At the front of a welding torch one small piece carries the current to the contact tip and lets the shielding gas out round it. It screws into a copper tube, 15 mm outside, with an M10 × 1 thread 14 mm deep; from the tube's end face, the M12 × 1 thread of an insulator, whose 15.2 mm bore laps the tube's end up to 3 mm, reaches from 3 to 13 mm, a gas chamber 12.2 mm wide lies between 23 and 31.5 mm and then narrows to 10.6 mm up to 38 mm, in a diffuser that slides off forward once the nozzle is unscrewed, and the M6 contact tip, with 8 mm of thread, seats at 40 mm. A 4 mm wire liner runs through to 32 mm with the gas flowing round it, the current is 350 A at most and 180 A on average, the tip is changed often with spanners, and 1,500 holders are built in a year.

Everything here is round and threaded, and it must conduct, so I turn it from C360 brass, which cuts cleanly and does not seize on copper threads.

A 15 mm collar, 3 mm thick, seats on the tube's end and passes the current through its face as well as the M10 thread. The insulator screws on against the collar's other side. Ahead of its thread the nose is 10.4 mm thick and slides into the narrow part of the chamber.

The bore is 5.5 mm, which leaves 11 mm² round the liner for gas. Six 2 mm holes at 26 mm, 19 mm² in all, let it into the chamber without throttling it. They also make the weakest section for current, about 32 mm²: 180 / 32 = 5.6 A/mm² on average, over a very short length.

Two flats, 9 mm apart, on the last 8 mm take a spanner, so the holder can be held while the tip is unscrewed.

The model, in CadQuery:

```python
"""Tip holder."""

import cadquery as cq


def stepped(start, *steps, bore=False, lead=0.4):
    """(diameter, z) points of a shaft or bore from (diameter, z where it ends) steps, with a lead-in on each outer corner."""
    way = 1 if bore else -1
    beside = [None, *(d for d, _ in steps), None]
    points, z0 = [], start
    for k, (d, z1) in enumerate(steps):
        before, after = (other is None or (other - d) * way > 2 * lead for other in (beside[k], beside[k + 2]))
        points += [(d + 2 * way * lead, z0), (d, z0 + lead)] if before else [(d, z0)]
        points += [(d, z1 - lead), (d + 2 * way * lead, z1)] if after else [(d, z1)]
        z0 = z1
    return points


CONDUCTOR_D = 15
HOLDER_THREAD_D = 10
TIP_HOLDER_LONG = 40
WIRE_WAY = 5
TIP_COLLAR, INSULATOR_THREAD, TIP_NOSE, TIP_BORE, TIP_FLATS, TIP_FLATS_FROM = 3, (12, 13), 10.4, 5.5, 9, 32
GAS_HOLE, GAS_HOLES, GAS_HOLE_Z = 2, 6, 26
OUTSIDE = stepped(-11, (HOLDER_THREAD_D, -3), (8.4, 0), (CONDUCTOR_D, TIP_COLLAR), (TIP_NOSE, TIP_COLLAR + 3), INSULATOR_THREAD, (TIP_NOSE, TIP_HOLDER_LONG), lead=0.3)
INSIDE = [(TIP_BORE, -11), (TIP_BORE, 28), (WIRE_WAY, 28), (WIRE_WAY, 29), (6, 29), (6, TIP_HOLDER_LONG)]

holder = (
    cq.Workplane("XZ")
    .polyline([(d / 2, z) for d, z in OUTSIDE + INSIDE[::-1]])
    .close()
    .revolve(360, (0, 0, 0), (0, 1, 0))
)

gas_hole = cq.Workplane("YZ", origin=(0, 0, GAS_HOLE_Z)).circle(GAS_HOLE / 2).extrude(10)
for k in range(GAS_HOLES):
    holder = holder.cut(gas_hole.rotate((0, 0, 0), (0, 0, 1), 360 * k / GAS_HOLES))

flats = (
    cq.Workplane("XY", origin=(0, 0, TIP_FLATS_FROM))
    .pushPoints([(0, way * (TIP_FLATS / 2 + 2)) for way in (-1, 1)])
    .rect(TIP_NOSE, 4)
    .extrude(TIP_HOLDER_LONG - TIP_FLATS_FROM)
)

result = holder.cut(flats)
```
